A microscope objective needs a holder for its front lens, 10,000 times a year. The datum is the rear face of a flange in the brass barrel, forward positive. Behind it is an 18 mm H6 bore, from which the holder is loaded; the flange is 1.5 mm thick with a 16.9 mm hole, and a 17 mm shell bore surrounds the holder from 1.9 to 6.0 mm. The next cell presses on it at -8.0 mm, on a ring 15.9 to 17.4 mm across, with 160 N. The lens is 12 mm across. Its front has a flat ring from 7 to 8 mm diameter, which must lie at 8.0 mm, then a 45 degree bevel; its rim ends at 1.7 mm. The specimen lies 10.85 mm ahead of that flat, sends a cone of 14.5 degrees half-angle, and needs 9 mm of free space. Slides may hit the front with 50 N. Users wipe it with alcohol.

The lens must be centred on the barrel's bore and set at a fixed height from the flange. I turn the holder in brass C360, which expands with the barrel, and cut collar, collar shoulder, lens bore and seat in one chucking.

- **Collar:** 17.995 mm h6 and 8 mm long. It bears on the flange over a ring 0.35 mm wide, at about 8.5 MPa.
- **Neck:** 16.4 mm, clear of the flange and the shell.
- **Lens bore:** 12.2 mm, which leaves 0.1 mm all round for centring and a flexible epoxy. A 14 mm bore behind it funnels the lens in.
- **Seat:** the lens rests on its flat ring only; the cone beside it stays clear of the bevel.
- **Front:** the opening is 7 mm, where the axial cone is under 6 mm wide. Its lip is 0.3 mm thick, to give little glare. A slide meets a flat brass tip 12 mm across.

Neck and tip are polished and chrome plated, the collar stays bare, and the inside is painted matt black.

The model, in FreeCAD:

```python
"""Nose, the front lens's holder. Its origin is in its rear face, 8 mm behind the flange's rear face; +Z is forward."""

import FreeCAD as App
import Part
from FreeCAD import Vector

BREAK = 0.2
MOUNT_L = 4.9
BARREL_L = 47.5
BORE_D = 18
FLANGE_T = 1.5
SHOULDER_TO_TIP = 49.4  # with 10.5 of working distance: the 60 parfocal standard
NOSE_D, TIP_D, OPENING_D, OPENING_T = 16.4, 12, 7, 0.3
COLLAR_L, NOSE_BORE, FRONT_GRIP = 8, 14, 5.5
FRONT_D = 12
FRONT_FACE_D = 8
BOND = 0.2  # on the diameter: room to centre a lens, and for a flexible epoxy that gives as the brass grows
CELL_PLAY = 0.005  # the least play of the nose in the barrel
TIP_Z = MOUNT_L + SHOULDER_TO_TIP
FLANGE_Z = BARREL_L - FLANGE_T
NOSE_Z = FLANGE_Z - COLLAR_L
CELL_D = BORE_D - CELL_PLAY
NOSE_L = TIP_Z - NOSE_Z
NOSE_CONE = (NOSE_D - TIP_D) / 2
FRONT_BEVEL = (FRONT_D - FRONT_FACE_D) / 2
NOSE_SEAT = NOSE_L - OPENING_T


def section(*corners):
    """Half section of a round piece, from (diameter, height) corners, closed along the axis."""
    points = [Vector(0, 0, corners[0][1])]
    points += [Vector(d / 2, 0, z) for d, z in corners]
    points += [Vector(0, 0, corners[-1][1]), points[0]]
    return Part.Face(Part.makePolygon(points))


def revolve(face):
    """The round piece of a half section."""
    return face.revolve(Vector(0, 0, 0), Vector(0, 0, 1), 360)


lens_bore, mouth = FRONT_D + BOND, NOSE_SEAT - FRONT_GRIP
bevel = FRONT_BEVEL - BREAK
nose = revolve(section((CELL_D - 2 * BREAK, 0), (CELL_D, BREAK),
                       (CELL_D, COLLAR_L - BREAK), (CELL_D - 2 * BREAK, COLLAR_L),
                       (NOSE_D, COLLAR_L), (NOSE_D, NOSE_L - NOSE_CONE), (TIP_D, NOSE_L)))
# Funnel, lens bore, seat and opening
bore = revolve(section((NOSE_BORE, 0), (NOSE_BORE, mouth - (NOSE_BORE - lens_bore) / 2), (lens_bore, mouth),
                       (lens_bore, NOSE_SEAT - bevel), (lens_bore - 2 * bevel, NOSE_SEAT),
                       (OPENING_D, NOSE_SEAT), (OPENING_D, NOSE_L)))

result = nose.cut(bore)
Part.show(result)
```
